Two upright legs carry a robot's camera head and fold down together by hand. This part joins them so that they move as one.

- The legs' inner faces are flat, parallel and 30 mm apart.
- It lies 44 mm above the fold axis. An M2.5 x 20 screw comes through each leg, which is 14 mm thick.
- A barrel 17 mm in diameter turns about an axis 15 mm above it, and must stay clear.
- Folding takes 2 N m, half at each leg. People will push on one leg only, so the tie must pass 1 N m about the fold axis to the other.
- Outdoors, in rain.
- 100 a year.

A push on one leg sends 1 N m / 0.044 m = 23 N across the gap. With both ends held square, the bending at each end is 23 × 15 = 345 N mm.

A plain round bar of 6061, 4.8 mm across and 30 mm long, is enough. At the tapped ends, where it is weakest, that bending gives about 34 MPa, against a yield near 275. The bar also stays 4.1 mm clear of the turning barrel.

Each end is tapped M2.5, 7 mm deep. The screws reach in 6 mm, and 1.15 mm of wall is left round the thread. The faced ends bear flat on the legs and set their spacing, so no separate spacer is needed. It is turned and tapped from both ends, then anodised.

The model, in FreeCAD:

```python
"""Mast tie."""

import FreeCAD as App
import Part
from FreeCAD import Vector

LEG_X = 22
LEG_D = 14
COARSE = {2: 0.4, 2.5: 0.45, 3: 0.5, 4: 0.7, 5: 0.8, 6: 1}
Z = Vector(0, 0, 1)


def tap(at, d, depth, way):
    """Blind tapped hole; the core hole runs two pitches further."""
    core, end = d - COARSE[d], depth + 2 * COARSE[d]
    thread = Part.makeCylinder(d / 2, depth, at, way)
    drill = Part.makeCylinder(core / 2, end - depth, at + way * depth, way)
    tip = Part.makeCone(core / 2, 0, 0.3 * core, at + way * end, way)
    return thread.fuse(drill).fuse(tip).removeSplitter()


def make_mast_tie():
    half = LEG_X - LEG_D / 2
    tie = Part.makeCylinder(4.8 / 2, 2 * half, Vector(0, 0, -half))
    rims = [e for e in tie.Edges if isinstance(e.Curve, Part.Circle)]
    tie = tie.makeChamfer(0.2, rims)
    for end in (-1, 1):
        tie = tie.cut(tap(Vector(0, 0, end * half), 2.5, 7, Z * -end))
    return tie


result = make_mast_tie()
Part.show(result)
```
